A microscope's focus slide is raised and lowered by a steel pinion of module 0.5, 17 teeth, 20 degree pressure angle and 20 mm face. Its mating part lies in a 19.3 mm wide channel on the slide, 74 mm long, with the pinion axis 8.75 mm from the channel's floor. From the lower end, the pinion works between 11 and 59 mm, and M3 countersunk screws go into the slide at 6 and 65 mm. Turning the knob hard against the end stop puts about 150 N along the teeth. It runs greased, and 5,000 are needed a year.

Brass C360 runs quietly against a steel pinion and cuts easily. A drawn strip of 19.05 x 5 mm suits the channel, so only the length is sawn, to 71 mm, and the teeth are cut.

With 5 mm of thickness the pitch line lies 4.5 mm above the floor, and 4.5 + 4.25 = 8.75 mm is the pinion's distance. There are 45 gaps at 1.571 mm, over the whole length, so the cutter simply runs through. Each gap is 0.04 mm wider than half the pitch, for backlash. At 150 N the full tooth sees 150 / (19.05 x 0.75) = 10.5 MPa of shear.

The screws enter from the toothed side. Their countersinks are opened to 9.2 mm, which sinks the heads 1.24 mm below the tips, just under the tooth roots at 1.125 mm. The countersinks end at 10.6 and 60.4 mm, outside the pinion's working centres, and nearly 5 mm of tooth stands on each side of them.

CAD program (build123d, mm):

```python
"""Rack."""

from math import pi, radians, tan
from build123d import *

MODULE = 0.5
BACKLASH = 0.04
PITCH = MODULE * pi
RACK_W, RACK_T, RACK_L, RACK_GAPS, RACK_SINK, RACK_SCREWS = 19.05, 5, 71, 45, 9.2, (6, 65)

slope, half = tan(radians(20)), PITCH / 4 + BACKLASH / 2
with BuildPart() as rack:
    Box(RACK_W, RACK_T, RACK_L, align=(Align.CENTER, Align.MIN, Align.MIN))
    with BuildSketch(Plane.YZ):
        with Locations((RACK_T - MODULE, RACK_L / 2)), GridLocations(0, PITCH, 1, RACK_GAPS):
            root, mouth = half - 1.25 * MODULE * slope, half + MODULE * slope
            Polygon((-1.25 * MODULE, -root), (MODULE, -mouth), (MODULE, mouth), (-1.25 * MODULE, root), align=None)
    extrude(amount=RACK_W, both=True, mode=Mode.SUBTRACT)
    with Locations([Location((0, RACK_T, z), (-90, 0, 0)) for z in RACK_SCREWS]):
        CounterSinkHole(3.4 / 2, RACK_SINK / 2, counter_sink_angle=90)

result = rack.part
```
